In the waist of a palletizing robot, a motor beside the axis must turn the hollow input sleeve of a reducer at a quarter of the motor's speed. Take the sleeve's end face as z = 0, upward positive. The sleeve is 134.96 mm outside and 96 mm inside, with six M8 threads, 16 mm deep, on a 117 mm circle. A fixed 90 mm cable tube stands through its middle. The motor's pinion has 24 teeth of module 2.5 at 20°, lies 150 mm off the axis, and its teeth run from z = −5 to 23.

The part carries 140 N m in steady work and 276 N m at peak, at up to 710 rpm, in grease. The housing leaves a radius of 185 mm and a ceiling at z = 31. The maker can't grind teeth. 400 a year.

A quarter of the speed from 24 teeth means 96, and the pitch circle of 240 mm fits the 150 mm centres.

The peak puts 276 / 0.12 = 2,300 N on the teeth. With 24 mm of face width the flanks see about 660 MPa, and 470 in steady work. Heat-treated 42CrMo4 bears that, so the blank is hobbed to size after heat treatment and no later quench distorts it. Nitriding follows. The pinion's teeth overlap these at both ends, so the full width works.

A recess of 135 mm, 4 mm deep, centres the gear on the sleeve. It is ground first and the teeth are hobbed from it, so they run true to the axis. The 96 mm bore continues the sleeve's and clears the cable tube by 3 mm all round. Six M8 heads sink 9 mm, with 11 mm of steel under them. Each tooth is thinned by 0.1 mm for running play.

The part in build123d (millimetres):

```python
"""Centre gear. Here z = 0 is its underside; the sleeve's end face, the brief's zero, lies at z = 4."""

import math
from dataclasses import dataclass
from build123d import *

EDGE = 0.5
CLEARANCE = {3: 3.4, 4: 4.5, 5: 5.5, 6: 6.6, 8: 9, 10: 11, 12: 13.5, 16: 17.5}
COUNTERBORE = {4: 8, 5: 9.5, 6: 11, 8: 14.5, 10: 18, 12: 20, 16: 26}


def polar(radius, angle, about=(0, 0)):
    return about[0] + radius * math.cos(math.radians(angle)), about[1] + radius * math.sin(math.radians(angle))


def ring(diameter, count, start=0.0):
    return [polar(diameter / 2, start + 360 * k / count) for k in range(count)]


def up(z, at=(0, 0)):
    return Plane((*at, z), (1, 0, 0), (0, 0, 1))


def turned(profile):
    """A solid of revolution about Z from (radius, z) points."""
    return Solid.revolve(Face(Wire.make_polygon([(r, 0, z) for r, z in profile])), 360, Axis.Z)


def stepped(outside, inside=(), edge=EDGE):
    """The half section of a turned piece. Steps are (diameter, from z, to z), rising in z; outer corners are chamfered."""
    inside = inside or [(0, outside[0][1], outside[-1][2])]
    points = [(d / 2, z) for d, *ends in outside for z in ends] + [(d / 2, z) for d, *ends in inside for z in ends][::-1]
    profile = []
    for a, b, c in zip(points[-1:] + points, points, points[1:] + points[:1]):
        if edge and b[0] and (b[0] - a[0]) * (c[1] - b[1]) - (b[1] - a[1]) * (c[0] - b[0]) > 0:
            profile += [tuple(v + (w - v) * edge / math.dist(b, p) for v, w in zip(b, p)) for p in (a, c)]
        else:
            profile.append(b)
    return profile


@dataclass
class Holes:
    """Holes at points of a face, whose normal points out of the metal."""
    plane: Plane
    points: list
    drill: float
    depth: float
    through: bool = True
    thread: float = 0
    pitch: float = 0
    thread_depth: float = 0
    sink: float = 0  # diameter of the counterbore or countersink
    sink_depth: float = 0  # 0: a countersink of 90 degrees
    reamed: bool = False

    def places(self, lift=0.0):
        """Where the screw heads bear."""
        return [self.plane.location * Pos(x, y, lift - self.sink_depth) for x, y in self.points]

    def mouth(self):
        return max(self.sink, self.drill, self.thread)

    def threads(self):
        return [{"male": False, "d": self.thread, "pitch": self.pitch, "from": list(a.position), "to": list(b.position)}
                for a, b in zip(self.places(), self.places(self.sink_depth - self.thread_depth))]

    def solids(self):
        r, mouth = self.drill / 2, (self.thread or self.drill) / 2
        profile = [(0, 0), (mouth, 0)]
        if self.sink:
            profile[1:] = [(self.sink / 2, 0), *([(self.sink / 2, -self.sink_depth), (mouth, -self.sink_depth)] if self.sink_depth else [(mouth, mouth - self.sink / 2)])]
        if 0 < self.thread_depth < self.depth:
            profile += [(mouth, -self.thread_depth), (r, -self.thread_depth)]
        profile += [(profile[-1][0], -self.depth), (0, -self.depth - (0 if self.through else r * math.tan(math.radians(20))))]
        return [at * turned(profile) for at in self.places(self.sink_depth)]


def clear(plane, points, size, depth, sunk=0.0):
    return Holes(plane, points, CLEARANCE[size], depth, sink=COUNTERBORE[size] if sunk else 0, sink_depth=sunk)


def cut(*features):
    for feature in features:
        add(feature.solids(), mode=Mode.SUBTRACT)


def lathe_piece(profile, *features):
    with BuildPart() as piece:
        with BuildSketch(Plane.XZ):
            Polygon(*profile, align=None)
        revolve(axis=Axis.Z)
        cut(*features)
    return piece.part


MODULE = 2.5
WHEEL_TEETH = 96
BACKLASH = 0.1
INPUT_SLEEVE = (135, 96)
WHEEL_POINTS = ring(117, 6)
WHEEL_WIDE = 24
WHEEL_RECESS = 4
WHEEL = stepped([(MODULE * (WHEEL_TEETH + 2), 0, WHEEL_WIDE)], [(INPUT_SLEEVE[0], 0, WHEEL_RECESS), (INPUT_SLEEVE[1], WHEEL_RECESS, WHEEL_WIDE)])
WHEEL_HOLES = clear(up(WHEEL_WIDE), WHEEL_POINTS, 8, WHEEL_WIDE - WHEEL_RECESS, 9)


def tooth_gaps(teeth, z0, z1):
    """The ring outside an involute spur gear of 20 degrees, with a tooth on +x."""
    pitch = MODULE * teeth / 2
    base, root, tip = pitch * math.cos(math.radians(20)), pitch - 1.25 * MODULE, pitch + 1.1 * MODULE
    roll = lambda r: math.degrees(math.sqrt(max(r * r / base ** 2 - 1, 0)) - math.acos(min(base / r, 1)))
    half = lambda r: 90 / teeth - math.degrees(BACKLASH / 2 / pitch) + roll(pitch) - roll(r)
    start, edges = max(base, root), []
    for k in range(teeth):
        point = lambda r, side, n=k: polar(r, 360 * n / teeth + side * half(r))
        for side in (-1, 1):
            edges.append(Edge.make_three_point_arc(point(start, side), point((start + tip) / 2 - 0.2, side), point(tip, side)))
            if start > root:
                edges.append(Edge.make_line(point(root, side), point(start, side)))
        edges += [Edge.make_line(point(tip, -1), point(tip, 1)), Edge.make_line(point(root, 1), point(root, -1, k + 1))]
    return Solid.extrude(Pos(0, 0, z0) * Face(Wire.make_circle(tip + 5), [Wire(edges)]), (0, 0, z1 - z0))


blank = lathe_piece(WHEEL, WHEEL_HOLES)
with BuildPart() as gear:
    add(blank)
    add(tooth_gaps(WHEEL_TEETH, 0, WHEEL_WIDE), mode=Mode.SUBTRACT)

result = gear.part
```
